- Pedestal that carries one part place on the sloping shelf of a factory cart.
- Datum: an M5 clearance hole through the shelf, which is 8 mm thick. Its upper 6 mm is a plastic board. A second 5.5 mm hole lies 47 mm uphill.
- On top goes a rubber pad, 62 x 46 mm, its underside 37 mm above the shelf and its front edge 13 mm uphill of the datum. Over it sits a block, 88 mm wide and 70 mm along the slope, its front edge 16 mm uphill of the datum, with one screw boss and one locating peg. Both are 38 mm uphill of the datum, the boss 11 mm to the left and the peg 13 mm to the right.
- The block's 4.2 mm screw is driven from below, before the pedestal goes on the shelf.
- The M5 screw must be reached from above with the block in place.
- Load: 42 N downward; slope up to 28 degrees.
- Neighbours stand 158 mm apart sideways and 148 mm along the slope.
- 2,160 a year.

At 2,160 a year a simple mould pays, so this is a hollow ABS shell with 2.5 mm walls. It is open below, parts at its rim and has 2 degrees of draft, so the tool needs no slides. The open underside also lets a driver reach the block's screw.

The shape has two levels. A low nose, 10 mm high, holds the M5 screw in front of the block, where a key reaches it. Behind it the tower rises to 37 mm and carries the pad. The foot is 62 x 79 mm, which spreads the load on the slope.

One screw would let the holder turn, so a peg at the back drops into the second hole. It is 4.3 mm thick at the shelf and loose in its 5.5 mm hole. Its root is cored from the top to limit sink. Ribs 1.2 mm thick at their tips tie peg and screw boss to the walls. Two 4.5 mm holes in the top take the block's screw and peg.

The part in build123d (millimetres):

```python
"""Holder. The origin lies on top of the shelf, 16 mm uphill of the M5 hole; x runs to the right and y uphill."""

from build123d import *

NEST_T = 6
HOLDER_WIDTH, HOLDER_NOSE, HOLDER_TAIL, HOLDER_FOOT, HOLDER_HEIGHT, HOLDER_SCREW = 62, 34, 45, 10, 37, -16
HOLDER_WALL, HOLDER_PEG, BLOCK_BOSS, BLOCK_PEG = 2.5, 31, (-11, 22), (13, 22)
INSIDE_ROUND, OUTSIDE_ROUND = HOLDER_WALL / 2, 1.5  # radii for the edges of top, nose and step
HOLDER_RIB, NOSE_RIB, PEG_RIB = 1.2, 55.6, 57.8  # thickness at the tip, and the two lengths
ON = (Align.CENTER, Align.CENTER, Align.MIN)
UNDER = (Align.CENTER, Align.CENTER, Align.MAX)


def holder_body(inset):
    """A round-nosed foot and a tower behind it; with an inset, the room inside them."""
    with BuildPart() as body:
        with BuildSketch() as foot:
            with Locations((0, (HOLDER_TAIL - HOLDER_NOSE) / 2)):
                Rectangle(HOLDER_WIDTH - 2 * inset, HOLDER_TAIL + HOLDER_NOSE - 2 * inset)
            fillet(foot.vertices().group_by(Axis.Y)[0], 28 - inset)
            fillet(foot.vertices().group_by(Axis.Y)[-1], 8 - inset)
        extrude(amount=HOLDER_HEIGHT - inset, taper=2)
        with BuildSketch(Plane.YZ) as step:  # the step down to the nose
            Polygon((-2 * HOLDER_NOSE, HOLDER_FOOT - inset), (inset, HOLDER_FOOT - inset), (inset + 3, HOLDER_HEIGHT + 1 - inset), (-2 * HOLDER_NOSE, HOLDER_HEIGHT + 1), align=None)
            fillet(step.vertices().group_by(Axis.Y)[0].sort_by(Axis.X)[-1], INSIDE_ROUND + inset)
        extrude(amount=HOLDER_WIDTH, both=True, mode=Mode.SUBTRACT)
        nose = body.edges().filter_by_position(Axis.Z, HOLDER_FOOT - inset - 0.1, HOLDER_FOOT).sort_by(Axis.Y)[0]  # its round runs on up both sides of the step
        fillet([nose, *body.edges().group_by(Axis.Z)[-1]], INSIDE_ROUND if inset else OUTSIDE_ROUND)
    return body.part


with BuildPart() as holder:
    add(holder_body(0))
    add(holder_body(HOLDER_WALL), mode=Mode.SUBTRACT)
    for y, length, top in ((HOLDER_SCREW, NOSE_RIB, HOLDER_FOOT), (HOLDER_PEG, PEG_RIB, HOLDER_HEIGHT)):  # ribs tie boss and peg to the walls
        with BuildSketch():
            with Locations((0, y)):
                Rectangle(length, HOLDER_RIB)
        extrude(amount=top - HOLDER_WALL + 0.5, taper=-0.55)
    with Locations((0, HOLDER_SCREW)):
        Cone(4.6, 4.8, HOLDER_FOOT - 1, align=ON)
        Cone(3, 2.75, HOLDER_FOOT, align=ON, mode=Mode.SUBTRACT)
    with Locations((0, HOLDER_PEG, 1 - NEST_T)):  # peg in the board
        Cone(2.1, 2.6, HOLDER_HEIGHT + NEST_T - 2, align=ON)
    with Locations((0, HOLDER_PEG, HOLDER_HEIGHT)):  # cores the peg's root
        Cone(1, 1.3, 14, align=UNDER, mode=Mode.SUBTRACT)
    with Locations(BLOCK_BOSS, BLOCK_PEG):
        Hole(4.5 / 2)

result = holder.part
```
